- Makes the middle joint of a bionic hand's longest finger follow its base joint.
- Datum: base joint; y to the back of the hand, z to the fingertip, finger straight.
- Knuckle pin for the link: 2 mm, fixed, at y 5, z 4.6.
- Middle segment's pin: 2 mm, fixed, at y −6.1, z 48.7. That segment turns about y 0, z 46.
- Both joints bend 90° toward the palm.
- In the way: the base joint's own 3 mm pin, at the datum, crosses the link's plane.
- Slots at both ends are 2.2 mm wide.
- Pull: up to 180 N, at its highest with the finger closed.
- Dry rooms, little grease. One to a hand, 120 a year.

The two pins fix the length: √(11.1² + 44.1²) = 45.5 mm between eyes. In a 2.2 mm slot, 1.9 mm sheet leaves 0.15 mm a side. Hard 301 stainless is laser-cut, which needs no tool, and both eyes are reamed to 2.03 mm to turn on their pins.

The strap is 3.8 mm wide. Beside an eye that leaves (3.8 − 2.03) × 1.9 = 3.4 mm², or 54 MPa at 180 N. The pin presses with 47 MPa, so hardness against wear counts for more than strength.

With the finger closed, a straight strap would pass the base joint's pin with only 0.3 mm to spare. A bend 7 mm from the knuckle's eye sets it aside by about 1.2 mm and opens the gap to 1.3 mm. A second, smaller bend lies 7 mm from the other eye, to the other side. Both have a 12 mm radius on the centre line.

CAD program (CadQuery, mm):

```python
"""Long knuckle link.

The origin is not the base joint but the centre of the knuckle pin's eye, halfway through the sheet;
z runs to the other eye, y toward the back of the finger.
"""

import math
import cadquery as cq

PIN_RUN = 2.03
SHEET = 1.9
LINK_W = 3.8
FIRST = 46
ANCHOR = (5, 4.6)
MIDDLE_EYE = (-6.1, 2.7)
LINK_KNEES = ((7, 1.3), (-7, -1))


def span(anchor, length, eye):
    """Length of a link from an anchor at one joint to an eye at the next."""
    return math.dist(anchor, (eye[0], eye[1] + length))


def link_path(length, knees):
    """The centre line of a strap from (0, 0) to (0, length), bent aside at its knees."""
    points = [(0, 0), *[(aside, along % length) for along, aside in knees], (0, length)]
    return cq.Wire.makePolygon([cq.Vector(0, y, z) for y, z in points]).fillet(12)


length = span(ANCHOR, FIRST, MIDDLE_EYE)

result = (
    cq.Workplane("YZ")
    .newObject([link_path(length, LINK_KNEES)])
    .toPending()
    .offset2D(LINK_W / 2)
    .pushPoints([(0, 0), (0, length)])
    .circle(PIN_RUN / 2)
    .extrude(SHEET / 2, both=True)
)
```
